Sheet for the two toothed rotor cores of a stepper motor that makes 400 steps a turn.
- Each core is nine of these sheets and one closing sheet, 3.5 mm in all, and must hold together as a unit.
- Stator bore 25.00 mm, with teeth at 3.6° pitch and four magnetic states to each pitch. The air gap is 0.06 mm all round; the core can be finished after assembly.
- Shaft seat: knurled, 5.15 mm over the crests. The core is pressed on and carries its share of 0.13 N m.
- One end of the core lies flat against a ring magnet 21 mm across.
- The field in the teeth changes at up to 1 kHz.
- Strip thickness is uneven, yet the core's ends must be parallel.
- 1.8 million a year.

400 steps with four states to each tooth pitch make 100 teeth. On a 24.88 mm rotor the pitch is only 0.78 mm. The teeth are 0.35 mm wide, no narrower than the sheet is thick, so the punch can cut them cleanly. They are punched 0.5 mm deep, and 0.4 mm is left after grinding.

The sheet is M270-35A, thin enough for 1 kHz, from a progressive die. Grinding the teeth after stacking gives the true diameter that the 0.06 mm gap needs. A sheet punched at the finished 24.88 mm would leave nothing to grind: taking 0.1 mm off all round would open the gap to 0.16 mm. So the sheet is punched at 25.08 mm, and that 0.1 mm comes off once the cores are on the shaft. The closing sheet is ground along with the others, so I ask its designer for the same 25.08 mm and 0.5 mm teeth.

The bore is 5.1 mm, so it presses onto the knurl with 0.05 mm of interference. Four half-sheared dimples at 8 mm radius lock the sheets. Two are 1.24 mm across and lie opposite two of 1.20 mm. When the next sheet is turned half round, large presses into small, and uneven strip thickness cancels out. The dimples rise on one side only, so the other side can lie flat on the magnet.

The model, in FreeCAD:

```python
"""Rotor lamination."""

import math
import FreeCAD as App
import Part
from FreeCAD import Vector

SHEET = 0.35
DIMPLE_D, DIMPLE_H, DIMPLE_GRIP = 1.2, 0.2, 0.04  # interlocks between the sheets
ROTOR_DIMPLE_R = 8
ROTOR_TEETH = 100
BORE_D, AIR_GAP = 25, 0.06
ROTOR_D = BORE_D - 2 * AIR_GAP  # as ground
GRIND_STOCK = 0.1  # all round, on the tips of the teeth; comes off once the cores are on the shaft
TOOTH_DEPTH = 0.4  # as ground
ROTOR_TOOTH_W = 0.35  # no narrower than the sheet is thick
CORE_BORE = 5.1


def turned(point, angle):
    return App.Rotation(Vector(0, 0, 1), angle).multVec(point)


def interlocks(places):
    """Place and diameter of each dimple. A large one lies opposite a small one, and is pressed into it in the next sheet, which is turned half round."""
    return [*[(p, DIMPLE_D + DIMPLE_GRIP) for p in places], *[(turned(p, 180), DIMPLE_D) for p in places]]


def rotor_dimples():
    return interlocks([Vector(ROTOR_DIMPLE_R, 0, 0), Vector(0, ROTOR_DIMPLE_R, 0)])


def rotor_profile():
    root_r = ROTOR_D / 2 - TOOTH_DEPTH
    tip_r = ROTOR_D / 2 + GRIND_STOCK
    w = ROTOR_TOOTH_W / 2
    root_x = math.sqrt(root_r**2 - w**2)
    tip_x = math.sqrt(tip_r**2 - w**2)
    pitch = 360 / ROTOR_TEETH
    edges = []
    for i in range(ROTOR_TEETH):
        angle = i * pitch
        a = turned(Vector(root_x, -w, 0), angle)
        b = turned(Vector(tip_x, -w, 0), angle)
        tip = turned(Vector(tip_r, 0, 0), angle)
        c = turned(Vector(tip_x, w, 0), angle)
        d = turned(Vector(root_x, w, 0), angle)
        root = turned(Vector(root_r, 0, 0), angle + pitch / 2)
        following = turned(Vector(root_x, -w, 0), (i + 1) % ROTOR_TEETH * pitch)
        edges += [
            Part.LineSegment(a, b).toShape(),
            Part.Arc(b, tip, c).toShape(),
            Part.LineSegment(c, d).toShape(),
            Part.Arc(d, root, following).toShape(),
        ]
    return Part.Face(Part.Wire(edges))


profile = rotor_profile()
dimples = rotor_dimples()
last = False

sheet = profile.extrude(Vector(0, 0, SHEET))
sheet = sheet.cut(Part.makeCylinder(CORE_BORE / 2, SHEET))
for place, d in dimples:
    sheet = sheet.cut(Part.makeCylinder(d / 2, SHEET if last else DIMPLE_H, place))
    if not last:
        sheet = sheet.fuse(Part.makeCylinder(d / 2, DIMPLE_H, place + Vector(0, 0, SHEET)))

result = sheet.removeSplitter()
Part.show(result)
```
